Motor case wanted, for a small thruster that hangs in the middle of a water tunnel of 152 mm bore. Keep it under 90 mm outside, so that water gets past.

A stator of 70 mm diameter and 98 mm length is bonded in the middle and gives its heat to the case. At each end a spigot enters by 24 mm and stops 2 mm short of the stator. From its joint face inward, the spigot is 71.14 mm across for 13.5 mm, then tapers to 69.94. An O-ring of 2 mm cord lies in a groove from 18 to 21 mm and stands 70.8 mm across when free. Four M4 screws hold each spigot, 11 mm from the joint face, at 45° to the main axes.

Peak torque is 7 N m. The case is full of oil at about sea pressure, down to 300 m. Eight a year.

The length adds up from what goes inside: 98 mm of stator, two spigots of 24 and two gaps of 2 make 150 mm.

The trouble is the O-ring, which has to pass the screw holes on its way in and would be cut by their edges. Each mouth is therefore bored to 71.2 mm, so that the ring slides by without touching. Between 14.5 and 16.5 mm deep a ramp narrows it to the 70 mm bore, where the ring is squeezed by about a fifth.

The outside is 80 mm, which leaves 36 mm of water all round. With oil inside at sea pressure, the 5 mm wall needn't resist the depth. It is that thick so the M4 heads can be countersunk flush and still have metal under them. The torque puts less than 50 N on each screw.

It is turned and bored from 6061 tube, which carries the stator's heat to the water, and is anodised.

CAD program (CadQuery, mm):

```python
"""Hover tube."""

import math
import cadquery as cq

LEAD_IN = 0.5
DIAGONALS = (45, 135, 225, 315)
R, BORE_R, TUBE = 40, 35, 150
MOUTH_R, MOUTH = 35.6, (14.5, 16.5)
RADIAL_SCREW_Z = 11
SCREW_CLEAR, SCREW_SUNK = 4.5, 8.96  # M4


def sin(degrees):
    return math.sin(math.radians(degrees))


def cos(degrees):
    return math.cos(math.radians(degrees))


def radial(r, angle, z=0):
    """A place on a cylinder about z that looks outward."""
    return cq.Location(cq.Plane((r * cos(angle), r * sin(angle), z), (0, 0, 1), (cos(angle), sin(angle), 0)))


def turned(points):
    """Revolves (r, z) points about z."""
    return cq.Workplane("XZ").polyline(points).close().revolve(360, (0, 0), (0, 1))


def sunk(d, sink, depth):
    """A countersunk screw hole's cutter, with its mouth at the origin and z out of the work."""
    return turned([(0, 2), (sink / 2 + 2, 2), (d / 2, d / 2 - sink / 2), (d / 2, -depth), (0, -depth - 0.3 * d)])


mouth = [(BORE_R, MOUTH[1]), (MOUTH_R, MOUTH[0]), (MOUTH_R, 1), (MOUTH_R + LEAD_IN, 0), (R, 0)]
case = turned([*mouth, *((r, TUBE - z) for r, z in reversed(mouth))])

wall = R - BORE_R
cutter = sunk(SCREW_CLEAR, SCREW_SUNK, wall + 1).val()
for z in (RADIAL_SCREW_Z, TUBE - RADIAL_SCREW_Z):
    for a in DIAGONALS:
        case = case.cut(cq.Workplane(obj=cutter.moved(radial(R - 0.3, a, z))))

result = case
```
